Each of the three large joints in a desktop robot arm turns in one slim bearing, which must be held in front of a link's flat plate. Design the piece that holds it. Plate face: z = 0.

- Plate: round recess 51 mm across and 1.5 mm deep; M2.5 threads on a 57 mm circle at 0°, 60°, 120°, 180°, 250° and 300°.
- Bearing: 51 mm outside, 5 mm wide, outer face at z = 18. Its outer ring may be touched only outside 48 mm.
- A flat steel ring, screwed on through this piece, clamps the bearing from the front.
- A case for the joint's lead, 47.8 mm across, stands inside.
- At two of the joints, four ribs inside the shell centre on this piece; they leave 62.2 mm between them.
- Tilting moment 9 N·m from the carried load, 26 N·m if the arm jams.
- Greased bearing, dry room. 2,400 a year.

The shell's ribs and the lead's case leave a ring between 47.8 and 62.2 mm, so the piece is a thick sleeve, turned from 6061 tube. The outside is 62 mm. The bore is 48 mm, which leaves 0.1 mm round the case and a 1.5 mm step under the bearing's outer ring.

The bearing's pocket is 51 mm across and 4.85 mm deep. The bearing therefore stands 0.15 mm proud, and the steel ring presses on it before it meets the sleeve.

At the other end a 50.96 mm spigot centres the sleeve in the plate. It stops 0.1 mm short of the recess's floor, so the flat face does the seating.

Six 2.9 mm holes run the full length, with about 1 mm of metal outside them. In a jam the most loaded screw sees roughly 4 × 26 / (6 × 0.057) = 300 N, which M2.5 carries easily.

The model, in build123d:

```python
"""Large seat. The plate's face, z = 0 in the brief, lies at z = 26 here; z points the same way."""

import math
from types import SimpleNamespace as Sizes
from build123d import *

FRAME, RECESS = 6, 1.5  # link plate, and its recess for the seat
SERVO_BOSS, SPLINE_FLOAT, SPLINE_LENGTH = 4.4, 0.6, 7  # a servo's pilot, the air between it and the coupling, and the teeth in mesh
CONE = 1 / 5
TAKE_UP = 0.6
SEAT_LENGTH = 18
BEARING_WIDTH = 5
COUPLING_SHOULDER = 3.5
PLAY = 0.04
EDGE = 0.3
NIP = 0.15  # seat and journal are this much shorter than the bearing, so that the screws clamp its rings
CLEAR = {2: 2.4, 2.5: 2.9, 3: 3.4, 4: 4.5, 6: 6.6}  # clearance holes


class Spec(Sizes):
    """A set of named sizes."""
    __hash__, __eq__ = object.__hash__, object.__eq__


LARGE = Spec(  # J1 to J3, crossed-roller bearing 40 x 51 x 5; the spline is DIN 5481 8 x 10
    name="Large", face=20, bore=40, outside=51, seat=62, hub_angles=range(30, 360, 60), hub_circle=32, dowel_angle=180, frame_side=1,
    width=34, near=16, far=46, height=41, corner=6, bevel=4, boss=25, teeth=28, spline=(8.1, 10.1),
    case_screw=3, case_screw_length=40, case_x=(-11, 30), case_y=12.5, passage=25, outlet_r=20.5, slot_angle=90, exit_r=10.5, exit_angle=0,
    waist=12.8, jaw_length=9.5, clamp=24.4, clamp_circle=19.4, clamp_screw=2.5, clamp_screw_length=10,
    turns=4.25, coil=475, ring_circle=47.4, web=4.6, edge_screws=(-11, 11), marks=(0, 180))
HEAVY = Spec(**vars(LARGE) | dict(  # J2: the same joint on a larger servo
    width=42, near=17, far=48, height=47, corner=8, bevel=7, case_x=(-11, 38), case_y=16, slot_angle=180, turns=4.5, coil=502))
SMALL = Spec(  # J4 to J6, crossed-roller bearing 30 x 41 x 5; the spline is the servo makers' 25T
    name="Small", face=14, bore=30, outside=41, seat=52, hub_angles=(35, 145, 215, 325), hub_circle=24, dowel_angle=0, frame_side=-1,
    width=28.5, near=11.25, far=35.25, height=34, corner=5, bevel=3, boss=18, teeth=25, spline=(5.3, 5.9),
    case_screw=2.5, case_screw_length=35, case_x=(-7, 20), case_y=10.5, passage=18, outlet_r=16.8, slot_angle=90, exit_r=9, exit_angle=270,
    waist=8, jaw_length=10, clamp=17.6, clamp_circle=13.6, clamp_screw=2, clamp_screw_length=8,
    turns=4.5, coil=387, ring_circle=37.6, web=0, edge_screws=(-10, 10), marks=(90,))
SEAT_ANGLES = (0, 60, 120, 180, 250, 300)  # one screw is out of step, so that the retainer's tab has only one place
PLUG = (10, 4.5, 9)
CASSETTE_WALL = 1.1
CASSETTE_PLAY = 0.1
CUP_FLOOR = 1
SPOOL_FLOOR = 0.9
for j in (LARGE, HEAVY, SMALL):
    j.front = j.face + FRAME  # the link plate's face that carries the seat
    j.top = j.front + SEAT_LENGTH  # end of seat, bearing and coupling
    j.low, j.under = j.face + SERVO_BOSS + SPLINE_FLOAT, j.top - BEARING_WIDTH - COUPLING_SHOULDER  # ends of the coupling's waist
    j.inner_shoulder, j.outer_shoulder, j.register = j.bore + 3, j.outside - 3, j.outside
    j.hub_bore, j.spline_relief = j.passage - 3, math.ceil(2 * j.spline[1]) / 2
    j.jaw_root, j.clamp_top = j.waist + CONE * SPLINE_LENGTH, j.under - TAKE_UP - SPOOL_FLOOR
    j.coil_room = j.clamp_top - (j.front - RECESS + CUP_FLOOR)  # from floor to floor
    j.cup_r, j.spool_r = j.outer_shoulder / 2 - CASSETTE_PLAY - CASSETTE_WALL, j.clamp / 2 + CASSETTE_PLAY + CASSETTE_WALL  # the lead's coil lies between these
    j.slot_r = j.cup_r - 1  # the plate's slot, under the cup's wall
    j.inlet_y = -(j.width + PLUG[1] + 0.5) / 2
    j.seat_circle = j.seat - 5
    j.case_spots = [(x, s * j.case_y) for x in j.case_x for s in (1, -1)]
    j.case_head = j.front - RECESS - 0.6 - j.case_screw_length  # the tips stay under the lead's cup


def circle_spots(d, count, start=0):
    return [polar(d / 2, start + 360 * k / count) for k in range(count)]


def polar(r, angle):
    return r * math.cos(math.radians(angle)), r * math.sin(math.radians(angle))


for j in (LARGE, HEAVY, SMALL):
    j.seat_spots = [polar(j.seat_circle / 2, angle) for angle in SEAT_ANGLES]
    j.hub_spots = [polar(j.hub_circle / 2, angle) for angle in j.hub_angles]
    j.dowel_spot = polar(j.hub_circle / 2, j.dowel_angle)
    j.clamp_spots = circle_spots(j.clamp_circle, 3, j.exit_angle + 180)
    j.ring_spots = circle_spots(j.ring_circle, 3, 180 * (j.frame_side > 0))
    j.edge_spots = [(j.frame_side * (j.face + FRAME / 2), y) for y in j.edge_screws]
UP = (Align.CENTER, Align.CENTER, Align.MIN)


def drill(spots, d, z0, z1):
    with Locations(*[(x, y, z0) for x, y in spots]):
        Cylinder(d / 2, z1 - z0, align=UP, mode=Mode.SUBTRACT)


def chamfered(outside, inside):
    """The two contours (diameter, z) of a turned piece, from its lower end up. A third number breaks that corner."""
    ring, out = [*outside, *inside[::-1]], []
    for k, p in enumerate(ring):
        if len(p) == 2:
            out.append([p])
            continue
        ways = [((q[0] - p[0]) / 2, q[1] - p[1]) for q in (ring[k - 1], ring[(k + 1) % len(ring)])]
        out.append([(p[0] + 2 * p[2] * r / math.hypot(r, z), p[1] + p[2] * z / math.hypot(r, z)) for r, z in ways])
    return sum(out[:len(outside)], []), sum(out[len(outside):], [])[::-1]


def turn(outside, inside=None):
    """Revolves the section between two contours of (diameter, z)."""
    inside = inside or [(0, outside[0][1]), (0, outside[-1][1])]
    with BuildSketch(Plane.XZ) as section:
        Polygon(*[(d / 2, z) for d, z in [*outside, *inside[::-1]]], align=None)
    revolve(section.sketch, axis=Axis.Z)


def seat_section(j):
    floor, step, spigot = j.front - RECESS + 0.1, j.top - BEARING_WIDTH, j.register - PLAY
    return chamfered([(spigot, floor, EDGE), (spigot, j.front), (j.seat, j.front, EDGE), (j.seat, j.top - NIP, EDGE)],
                     [(j.outer_shoulder, floor, EDGE), (j.outer_shoulder, step), (j.outside, step), (j.outside, j.top - NIP, EDGE)])


j = LARGE

with BuildPart() as seat:
    turn(*seat_section(j))
    drill(j.seat_spots, CLEAR[2.5], j.front, j.top)

result = seat.part
```
